This part carries the tool at the end of a robot's wrist. The load is 200 kg, with its centre of gravity 200 mm ahead of the tool face and 150 off the axis. The drive peaks at 1,750 N m.

Zero is the reducer's output face. The output is 170 mm across and stands 8 mm proud. It has 12 M8 threads on an 80 circle, and two 10 mm pin holes at 65 mm radius, at 0° and 150°. A cable sleeve, 48 mm outside, comes through its middle; the sleeve's 4 mm thick, 96 mm wide flange sits on the front of your part and shares the M8 screws. To set the axis's zero, a gauge pin needs a 6 mm hole, 8 mm deep, in your part's side, 6 mm ahead of zero and at 0°.

The tool side follows ISO 9409-1-160-6-M10. A tool may cover that face completely, yet a 24 mm hose from the sleeve must get out to it. Keep the tool face within 120 mm of zero, since length loads the wrist. 400 a year.

A covered tool face means that the hose must leave sideways. So the part is a hollow spool: a 12 mm disc at the reducer, a 20 mm flange at the tool, and a 196 mm barrel between them with a 64 × 110 window. The tool face comes to 105 mm, which gives the hose room to turn.

The M8 screws are reached through the tool's 100 mm pilot bore: their heads end at 46.5 mm radius, inside its 50. A rim 5 mm deep centres the spool on the output, and two pins clock it.

Strength isn't critical. At the window the load bends the barrel with about 600 N m, and what is left of the 11 mm wall sees some 4 MPa. The drive's peak of 1,750 N m also twists it, which adds about 7 MPa at the window's corners. Some 11 MPa in all is little for ductile iron, which yields above 200.

The hollow shape suits a cored sand casting in ductile iron, which also holds the six M10 tool threads well. Both ends are turned, so the faces run true. The first castings should be X-rayed for small voids in the wall.

The model, in build123d:

```python
"""Tool flange. x runs from the wrist's centre toward the tool: the reducer's output face, the brief's zero, lies at x = 225. 0° is on +y."""

import math
from functools import cache
from typing import NamedTuple
from build123d import *

def side(y, way=1, x=0, z=0):
    """A face square to y that looks left (1) or right (-1)."""
    return Plane((x, y, z), (1, 0, 0), (0, way, 0))


def end(x, way=1, y=0, z=0):
    """A face square to x that looks forward (1) or back (-1)."""
    return Plane((x, y, z), (0, 1, 0), (way, 0, 0))


def polar(radius, angle):
    return radius * math.cos(math.radians(angle)), radius * math.sin(math.radians(angle))


def corners(x, y):
    return (x, y), (-x, y), (-x, -y), (x, -y)


class Thread(NamedTuple):
    pitch: float
    drill: float
    clearance: float
    head: float
    counterbore: float
    key: float


METRIC = {3: Thread(0.5, 2.5, 3.4, 5.5, 6.5, 2.5), 4: Thread(0.7, 3.3, 4.5, 7, 8, 3), 5: Thread(0.8, 4.2, 5.5, 8.5, 10, 4),
          6: Thread(1, 5, 6.6, 10, 11, 5), 8: Thread(1.25, 6.8, 9, 13, 15, 6), 10: Thread(1.5, 8.5, 11, 16, 18, 8),
          12: Thread(1.75, 10.2, 13.5, 18, 20, 10), 16: Thread(2, 14, 17.5, 24, 26, 14), 20: Thread(2.5, 17.5, 22, 30, 33, 17)}  # ISO 4762 screws, ISO 273 holes


class Holes(NamedTuple):
    """Like holes in one face. kind: "tap" (blind), "tap through", "clear", "flat" (flat-bottomed), "ream" or "pin" (reamed blind);
    sink: the counterbore's depth; run: how deep the core drill goes, where a passage lies behind the thread."""
    face: Plane
    points: tuple
    size: float
    depth: float
    kind: str
    sink: float = 0
    run: float = 0


class Bolts(NamedTuple):
    """A pattern of like screws."""
    size: int
    length: float
    points: tuple

    def clear(self, face, grip, sink=0):
        return Holes(face, self.points, self.size, grip, "clear", sink)

    def tapped(self, face, grip):
        """Blind holes for these screws after they have passed through grip."""
        return Holes(face, self.points, self.size, math.ceil(self.length - grip + 2 * METRIC[self.size].pitch), "tap")

    def tapped_through(self, face, wall):
        return Holes(face, self.points, self.size, wall, "tap through")


def bolt_circle(size, length, count, diameter, first=0.5):
    return Bolts(size, length, tuple(polar(diameter / 2, 360 / count * (k + first)) for k in range(count)))


class Seat(NamedTuple):
    """A milled face or bore: d across, from its floor up by height. core: what is open before the cut; lead: the mouth's chamfer;
    straight: half the straight sides in x and y, if it is a rounded rectangle; island: a spigot that stays."""
    floor: Plane
    d: float
    height: float
    core: float = 0
    lead: float = 0
    straight: tuple = (0, 0)
    island: float = 0


class Rim(NamedTuple):
    """An outside edge of a face that the mill breaks by width: d across; straight: as for a Seat; half: only round the +y side, and down both straight sides."""
    face: Plane
    d: float
    width: float
    straight: tuple = (0, 0)
    half: bool = False


class Reducer(NamedTuple):
    """A cycloidal reducer: output face at z = 0, body toward -z, case flange from -front to -back; dowels clock the next link.
    port: radius and angle of the grease outlet in the output's face."""
    flange: float
    body: float
    out: float
    length: float
    front: float
    back: float
    case_bolts: Bolts
    out_bolts: Bolts
    ratio: float
    input_d: float
    dowels: tuple
    sink: float = 0
    hollow: float = 0
    port: tuple = ()


TOOL_FACE = 330
STOCK = 3  # on machined faces of castings
PLAY = 0.04  # off small pilots
LEAD = 1
EDGE = 0.5
PILOT_DEPTH = 5
CENTRE = ((0, 0),)
CLOCK_DOWEL = (10, 20)
RIM_RUN_OUT = 0.8  # the chamfer mill's point runs so far outside the edge that it breaks
ZERO_HOLE = (6, 8)  # at an axis's zero, a gauge pin finds one of these in each of its two links
TWIST_REDUCER = Reducer(246, 200, 170, 85, 20, 75, bolt_circle(8, 70, 12, 224), bolt_circle(8, 30, 12, 80), 28, 82, (polar(65, 0), polar(65, 150)), hollow=51)


class Hub(NamedTuple):
    """The end of a hollow reducer's input, which carries a wheel, and the cable sleeve that runs through it."""
    proud: float
    spigot: float
    bolts: Bolts
    sleeve: float
    seal: tuple
    flange: float
    flange_bolts: Bolts


TWIST_HUB = Hub(4, 56, bolt_circle(5, 25, 6, 69), 48, (48, 62, 8), 96, TWIST_REDUCER.out_bolts)
TWIST_FACE = 225
SPOOL, SPOOL_WALL, SPOOL_DISC, SPOOL_FLANGE, SPOOL_WINDOW = 196, 11, 12, 20, (64, 110, 30)
TOOL_RIM, TOOL_PILOT, TOOL_BOLTS, TOOL_DOWEL = 200, 100, bolt_circle(10, 20, 6, 160), 10  # ISO 9409-1-160-6-M10


def polygon(points):
    """A face through corners (x, y) or (x, y, radius)."""
    face = Face(Wire.make_polygon([p[:2] for p in points]))
    for x, y, radius in (p for p in points if len(p) > 2):
        face = face.fillet_2d(radius, [face.vertices().sort_by_distance((x, y, 0))[0]])
    return face


def oblong(width, height, radius, x=0, y=0):
    return tuple((x + u, y + v, radius) if radius else (x + u, y + v) for u, v in corners(width / 2, height / 2))


def slab(face, outline, start, stop):
    """An outline drawn on the face, from start to stop above it."""
    return Solid.extrude(face.offset(start) * outline, face.z_dir * (stop - start))


def wrap(circles, grow=0):
    """The face inside a band that runs anticlockwise round circles (x, y, radius); it passes inside those with a negative radius."""
    circles = [(Vector(x, y), r + grow) for x, y, r in circles]
    normals = []
    for (a, ra), (b, rb) in zip(circles, circles[1:] + circles[:1]):
        normals.append((b - a).normalized().rotate(Axis.Z, -math.degrees(math.acos((ra - rb) / (b - a).length))))
    edges = []
    for k, (centre, r) in enumerate(circles):
        after, r_after = circles[(k + 1) % len(circles)]
        edges.append(Edge.make_tangent_arc(centre + normals[k - 1] * r, normals[k - 1].rotate(Axis.Z, 90), centre + normals[k] * r))
        edges.append(Edge.make_line(centre + normals[k] * r, after + normals[k] * r_after))
    return Face(Wire(edges))


def drafted(face, circles, start, stop, grow_start=0, grow_stop=0):
    """A wrapped outline from start to stop above the face, grown by so much at each end."""
    return Solid.make_loft([face.offset(z) * wrap(circles, grow).outer_wire() for z, grow in ((start, grow_start), (stop, grow_stop))], ruled=True)


def spun(points, face=Plane.XY):
    """A section (radius, z[, corner radius]) revolved about the face's axis."""
    return face * Solid.revolve(Plane.XZ * polygon(points), 360, Axis.Z)


def hole_cutters(holes):
    """The room that drill, tap and counterbore leave."""
    size, depth = holes.size, holes.depth
    if holes.kind == "tap":
        core, run = METRIC[size].drill / 2, holes.run or depth + 2 * METRIC[size].pitch
        section = [(size / 2, 0), (size / 2, -depth), (core, -depth), (core, -run), (0, -run - core * math.tan(math.radians(20)))]
    elif holes.kind == "pin":
        section = [(size / 2, 0), (size / 2, -depth), (0, -depth - size / 2 * math.tan(math.radians(20)))]
    elif holes.kind == "clear":
        r, sunk = METRIC[size].clearance / 2, METRIC[size].counterbore / 2
        section = ([(sunk, 0), (sunk, -holes.sink), (r, -holes.sink)] if holes.sink else [(r, 0)]) + [(r, -depth), (0, -depth)]
    else:
        section = [(size / 2, 0), (size / 2, -depth), (0, -depth)]
    cutter = spun([(0, 0), *section])
    return [holes.face.location * Pos(x, y) * cutter for x, y in holes.points]


def seat_cutter(seat):
    r, h, lead = seat.d / 2, seat.height, seat.lead
    if any(seat.straight):
        return slab(seat.floor, wrap([(x, y, r) for x, y in dict.fromkeys(corners(*seat.straight))]), 0, h)
    mouth = [(r, h - lead), (r + lead, h)] if lead else [(r, h)]
    return spun([(seat.island / 2, 0), (r, 0), *mouth, (seat.island / 2, h)], seat.floor)


def rim_cutter(rim):
    r, depth, (x, y) = rim.d / 2 + RIM_RUN_OUT, rim.width + RIM_RUN_OUT, rim.straight
    if any(rim.straight):
        circles = [(u, v, r) for u, v in corners(x, y)]
        ring = slab(rim.face, wrap(circles, depth), -depth, 0).cut(drafted(rim.face, circles, -depth, 0, 0, -depth))
    else:
        ring = spun(((r - depth, 0), (r, -depth), (r + depth, 0)), rim.face)
    return ring.split(Plane(rim.face.origin - rim.face.y_dir * y, z_dir=rim.face.y_dir)) if rim.half else ring


def machine(features):
    """Cuts seats, rims and holes from the piece that is being built."""
    for seat in (f for f in features if isinstance(f, Seat)):
        add(seat_cutter(seat), mode=Mode.SUBTRACT)
    for rim in (f for f in features if isinstance(f, Rim)):
        add(rim_cutter(rim), mode=Mode.SUBTRACT)
    cutters = [cutter for f in features if isinstance(f, Holes) for cutter in hole_cutters(f)]
    if cutters:
        add(cutters, mode=Mode.SUBTRACT)


def facing(face, d, core=0, height=STOCK + 1):
    return Seat(face, d, height, core)


def bore(mouth, d, depth, core=None, lead=LEAD):
    """A bore under a machined face; it is cast smaller by the stock."""
    return Seat(mouth.offset(-depth), d, depth, d - 2 * STOCK if core is None else core, lead)


def dowel_holes(face, points, wall=0, mirrored=False):
    """Holes for the dowels that clock a joint: blind, or through a wall. Its second face has them mirrored."""
    points = tuple((x, -y if mirrored else y) for x, y in points)
    return Holes(face, points, CLOCK_DOWEL[0], wall or CLOCK_DOWEL[1] / 2 + 1, "ream" if wall else "pin")


def zero_hole(face, wall=0):
    return Holes(face, CENTRE, ZERO_HOLE[0], wall or ZERO_HOLE[1], "ream" if wall else "pin")


def output_seat(face, reducer, core, d, wall=0):
    """What takes a reducer's output: a faced rim, the pilot and the dowel holes. The face is the output's, and looks at the reducer."""
    return [facing(face.offset(PILOT_DEPTH), d, core), bore(face.offset(PILOT_DEPTH), reducer.out, PILOT_DEPTH, core), dowel_holes(face, reducer.dowels, wall, True)]


ALONG = end(0)
SPOOL_OUT_HOLES = TWIST_REDUCER.out_bolts.clear(end(TWIST_FACE + SPOOL_DISC), SPOOL_DISC)
SPOOL_CUTS = [
    *output_seat(end(TWIST_FACE, -1), TWIST_REDUCER, TWIST_HUB.sleeve - 2 * STOCK, SPOOL + 6, SPOOL_DISC), zero_hole(side(SPOOL / 2, 1, TWIST_FACE + SPOOL_DISC / 2)),
    facing(end(TOOL_FACE), TOOL_RIM + 12, TOOL_PILOT - 2 * STOCK), Seat(end(TOOL_FACE - 10), TOOL_RIM + 12, 11, island=TOOL_RIM - PLAY), bore(end(TOOL_FACE), TOOL_PILOT, SPOOL_FLANGE + 1),
    facing(end(TWIST_FACE + SPOOL_DISC), TOOL_PILOT - 2, TWIST_HUB.sleeve - 2 * STOCK), bore(end(TWIST_FACE + SPOOL_DISC), TWIST_HUB.sleeve, SPOOL_DISC + 1),
    SPOOL_OUT_HOLES, TOOL_BOLTS.tapped_through(end(TOOL_FACE), SPOOL_FLANGE), Holes(end(TOOL_FACE), ((80, 0),), TOOL_DOWEL, SPOOL_FLANGE, "ream"),
    Rim(end(TOOL_FACE), TOOL_RIM - PLAY, EDGE)]


@cache
def spool_casting():
    back, front, r = TWIST_FACE - PILOT_DEPTH - STOCK, TOOL_FACE + STOCK, SPOOL / 2
    disc, flange, core = TWIST_FACE + SPOOL_DISC, TOOL_FACE - SPOOL_FLANGE, TWIST_HUB.sleeve / 2 - STOCK
    with BuildPart() as part:
        add(spun(((core, back), (r, back), (r, flange - 4), (TOOL_RIM / 2 + STOCK, flange), (TOOL_RIM / 2 + STOCK, front), (TOOL_PILOT / 2 - STOCK, front), (TOOL_PILOT / 2 - STOCK, flange),
                  (r - SPOOL_WALL, flange), (r - SPOOL_WALL, disc, 6), (49, disc), (48, disc + STOCK), (core, disc + STOCK)), ALONG))
        add(slab(side(0, 1, (disc + flange) / 2), polygon(oblong(*SPOOL_WINDOW)), 55, 120), mode=Mode.SUBTRACT)
    return part.part


@cache
def make_tool_flange():
    with BuildPart() as part:
        add(spool_casting())
        machine(SPOOL_CUTS)
    return part.part


result = make_tool_flange()
```
